Two arms on the mower's rear cross shaft carry the back of the cutting deck. The front pair locates the deck lengthwise. A separate rod sets the angle of the rear shaft, so these arms must hold the deck up without fighting small differences in length, about 2 mm either way.

The shaft is a 25 mm steel tube, permanently joined to the arm. The deck's pin is 10 mm in diameter, 156 mm from the tube's axis and 12° above horizontal with the deck raised. The pin leaves room for a plate up to 10 mm thick.

On a 30° bank the deck leans sideways: allow 270 N at the pin, along its axis, bumps included. Downward, allow 400 N. Grass, water, grit. 1,000 a year.

The sideways push sets the thickness, because the plate is weakest that way. Beside the tube the arm is 38.7 mm wide, and the moment is 270 N × 136 mm. In 8 mm S235 that makes 89 MPa; in 4 mm it would be 356, past yield. The 400 N downward load is taken on edge and gives under 30 MPa.

The eye is a slot along the arm, 10.3 mm wide with 4 mm between its end centres. The pin can wander 2 mm each way, while the slot's sides still carry the deck. I widen the eye's radius to 15 mm to keep metal round the slot.

At the tube the radius is 20 mm, with a 25.3 mm hole for welding. Everything is a flat outline, so the laser finishes it in one go before welding and powder coating.

The model, in CadQuery:

```python
"""Lift arm. Its eye is a slot, so that the tie rod alone sets the rear shaft and the deck can't bind against it."""

import math
import cadquery as cq

ARM_T = 8
ARM = 156
ARM_ANGLE = 12
ARM_BOSS = 20
ARM_EYE = 13
LIFT_TUBE_D = 25
ARM_SLOT = (4, 10.3)  # free travel and width for the rear hangers' pins


def sin(degrees):
    return math.sin(math.radians(degrees))


def cos(degrees):
    return math.cos(math.radians(degrees))


def polar(radius, degrees, centre=(0, 0)):
    return (centre[0] + radius * cos(degrees), centre[1] + radius * sin(degrees))


def link(r1, r2, length, angle=0):
    """Two circles and their common tangents: one at the origin, one at length along angle."""
    lean = math.degrees(math.acos((r1 - r2) / length))
    end = polar(length, angle)
    return (
        cq.Workplane("XY")
        .moveTo(*polar(r1, angle + lean))
        .threePointArc(polar(-r1, angle), polar(r1, angle - lean))
        .lineTo(*polar(r2, angle - lean, end))
        .threePointArc(polar(r2, angle, end), polar(r2, angle + lean, end))
        .close()
    )


result = (
    link(ARM_BOSS, ARM_EYE + ARM_SLOT[0] / 2, ARM, ARM_ANGLE)
    .moveTo(0, 0)
    .circle(LIFT_TUBE_D / 2 + 0.15)
    .moveTo(*polar(ARM, ARM_ANGLE))
    .slot2D(sum(ARM_SLOT), ARM_SLOT[1], ARM_ANGLE)
    .extrude(ARM_T)
)
```
